In an open trough for one LR6 cell, this contact meets the plus button, about 5 mm across. Measured from the end wall's inner face, the button stands 1.2 to 1.8 mm away, depending on the cell. The contact must press with at least 1 N and carry 0.4 A, or 1.7 A when the toy is stalled. The wall is 1.4 mm thick and has a 4.15 mm round seat, open at the top through a 3.9 mm mouth, on the cell's axis, 7.15 mm above the trough's floor. The trough is 14.8 mm wide. Behind the wall a stranded lead is joined by twisting, with no solder. 200,000 a year, at the lowest tool cost.

A stamped leaf would need a die and a separate terminal. One length of 0.8 mm spring steel wire, coiled and nickel plated, makes terminal, mounting and spring together.

It starts with an eye for the lead. Then come four close turns, 4 mm outside: they squeeze through the 3.9 mm mouth and sit in the 4.15 mm seat.

There is under 2 mm for a spring, too little for a normal coil. So the wire runs out in a flat spiral whose outer turns lie on the wall while its middle is dished 1.35 mm toward the cell. Free, it stands 2.15 mm off the wall. A button at 1.25 mm squeezes it by 0.9 mm, and I estimate 3.5 N, to be tested. The spiral's rim is about 11 mm across and clears the trough's sides.

The part in FreeCAD (millimetres):

```python
"""Plus contact, drawn free. Z runs along the cell's axis toward the cell, and X up; the end wall's inner face is at Z = 1.85."""

import FreeCAD as App
import Part
from FreeCAD import Vector
from math import cos, pi, radians, sin

CONTACT_WIRE = 0.8
NECK_R = 1.6
NECK_PITCH = 0.9
EYE_R = 1.6
NECK = [(NECK_R, NECK_PITCH)] * 8
DISH = [(2.2, 0), (2.8, 0)] + [(radius, -0.9) for radius in (3.3, 3.8, 4.3)]
PLUS_TURNS = NECK + DISH + [(4.8, 0), (5.3, 0)]
turns = PLUS_TURNS

points = [Vector(NECK_R + NECK_PITCH * (1 - a / 360), EYE_R * sin(radians(a)), EYE_R * (cos(radians(a)) - 1)) for a in range(90, 361, 30)]
for k, (radius, pitch) in enumerate(turns):
    centre, z = points[-1].x - radius * (-1) ** k, points[-1].z
    points += [Vector(centre + radius * cos(pi * (k + i / 6)), radius * sin(pi * (k + i / 6)), z + pitch * i / 12) for i in range(1, 7)]

curve = Part.BSplineCurve()
curve.interpolate(points)
path = curve.toShape()
profile = Part.Wire(Part.Circle(points[0], path.tangentAt(path.FirstParameter), CONTACT_WIRE / 2).toShape())
wire = Part.Wire(path).makePipeShell([profile], True, True)

result = wire
Part.show(result)
```
